- Two of these upright rods guide each sprung drive wheel of a small indoor robot; four are needed a year.
- Each stands between two flat plates, 4 mm thick, whose facing sides are 82 mm apart. Each plate has a 6.6 mm hole on the rod's axis.
- A sealed linear ball bearing, bore 12 mm and 57 mm long, runs on the rod. It moves 9.5 mm up and down from mid-height.
- The wheel's peak torque of 13 N m is shared by the pair. With the driving force and the wheel's overhang, this puts up to 130 N sideways on an end.
- The two rods of a pair must end up parallel, 142 mm apart.
- Dry indoor air, some floor dust.

Balls roll directly on this rod, so its surface must be hard and true. I start from ground, hardened 12 h6 shafting and only cut it to 82 mm, then face, chamfer and tap the ends.

The full diameter runs from end to end. The flat ends seat on the plates, and the rod also sets their distance. Each end has an M6 thread 15 mm deep in a 19 mm hole, which leaves 44 mm solid in the middle.

At the end of travel 22 mm of rod is free between bearing and plate. There 130 N gives 2.9 N m, or about 18 MPa in a 12 mm bar with a 6 mm thread in it. The screws pass through clearance holes, so friction holds the ends. At a clamp force of 4 kN and a friction of 0.15 that is 600 N. The same clearance lets the bearings align the pair before the screws are tightened. The 0.5 mm chamfers lead the rod into the balls.

The part in CadQuery (millimetres):

```python
"""Guide rod."""

import cadquery as cq

PLATE_T, FLOOR_Z, DECK_Z = 4, 40, 126
FLOOR_TOP = FLOOR_Z + PLATE_T
SPACER_L = DECK_Z - FLOOR_TOP
END_TAP, END_DRILL = 15, 19  # depths of the M6 thread and of its drilled hole, at each end
ROD_D = 12
TAP_DRILL = {3: 2.5, 4: 3.3, 5: 4.2, 6: 5.0}


def tapped(body, d, depth, drilled, *ends):
    """Tapped holes, each down the middle of an end face."""
    for end in ends:
        body = body.faces(end).workplane().hole(TAP_DRILL[d], drilled)
        body = body.faces(end).workplane().hole(d, depth)
    return body


d = ROD_D

rod = cq.Workplane("XY").circle(d / 2).extrude(SPACER_L)
rod = rod.edges("%CIRCLE").chamfer(0.5)

result = tapped(rod, 6, END_TAP, END_DRILL, ">Z", "<Z")
```
